A robot's sheet-steel skirt is pushed on from the side, and its free ends must then be held against the body without a screw. Each end passes in front of a fixed upright post, 20 wide and centred 75 from the robot's middle. The post's rear face is 12.5 behind the skirt's outer face. The skirt is 1.9 thick and runs from 48 to at least 88 above the floor there, and it moves toward the middle as it goes on. At the rear, a charging socket fills the space up to 63 from the middle. Someone may tug a skirt's end outward, which puts up to 100 N on the holder. 1,600 of these holders are needed each year.

The skirt already moves sideways, so a tongue on its inside can slip behind the post in the same motion. I make it a stepped strip of 1.9 mm HC260LA, a stronger steel than the skirt's DC01 but in the skirt's own gauge, which suits spot-welding, and it is painted with the skirt.

The heel lies on the skirt from 110 to about 91 from the middle. An 11.1 mm step then brings the tongue 0.5 behind the post: enough to slide, too little to rattle far. The tongue ends 70 from the middle, so it overlaps the post by 15 and stays 7 clear of the socket.

The strip is 28 high. If 100 N acts at the very tip, the bend sees 100 × 17.1 / 16.8 mm³ = 102 MPa. But the pull also lifts the heel off the skirt as far as its spot welds. With these in mid-heel, 100 from the robot's middle, the strip sees 100 × 30 / 16.8 mm³ = 179 MPa there. DC01 is only sure to bear 140 MPa without setting, so a clip of the skirt's own steel might stay bent after a hard tug. HC260LA yields at 240 MPa or more, so it springs back, and it can be spot-welded too. Both bends have an inner radius of one thickness.

The part in OpenSCAD (millimetres):

```openscad
// Skirt clip. Spot-welded inside a skirt's end, on y = 0; its tongue slides behind the upright post. x = 0 is the robot's middle, and z = 0 lies 70 above the floor

$fn = 96;

COVER_T = 1.9;  // the clip's sheet is HC260LA, as DC01 might set at the spot welds
PLATE_T = 9.53;
WALL = 3;
SEAM = 0.5;
CLIP_SPAN = [-110, -89, -70];
CLIP_Z = [56, 84];

heel = CLIP_SPAN[0];
step = CLIP_SPAN[1];
tip = CLIP_SPAN[2];
rise = WALL + PLATE_T + SEAM - COVER_T;

// Points of a quarter bend, from one angle to the other.
function bend(centre, radius, from, to) =
    let (n = $fn / 4)
    [for (i = [0 : n]) let (a = from + (to - from) * i / n) centre + radius * [cos(a), sin(a)]];

// Each bend's inner and outer arcs share a centre.
low = [step - COVER_T, 2 * COVER_T];
high = [step + 2 * COVER_T, rise - COVER_T];

linear_extrude(height = CLIP_Z[1] - CLIP_Z[0], center = true)
    polygon(concat(
        [[heel, 0]],
        bend(low, 2 * COVER_T, -90, 0),
        bend(high, COVER_T, 180, 90),
        [[tip, rise], [tip, rise + COVER_T]],
        bend(high, 2 * COVER_T, 90, 180),
        bend(low, COVER_T, 0, -90),
        [[heel, COVER_T]]
    ));
```
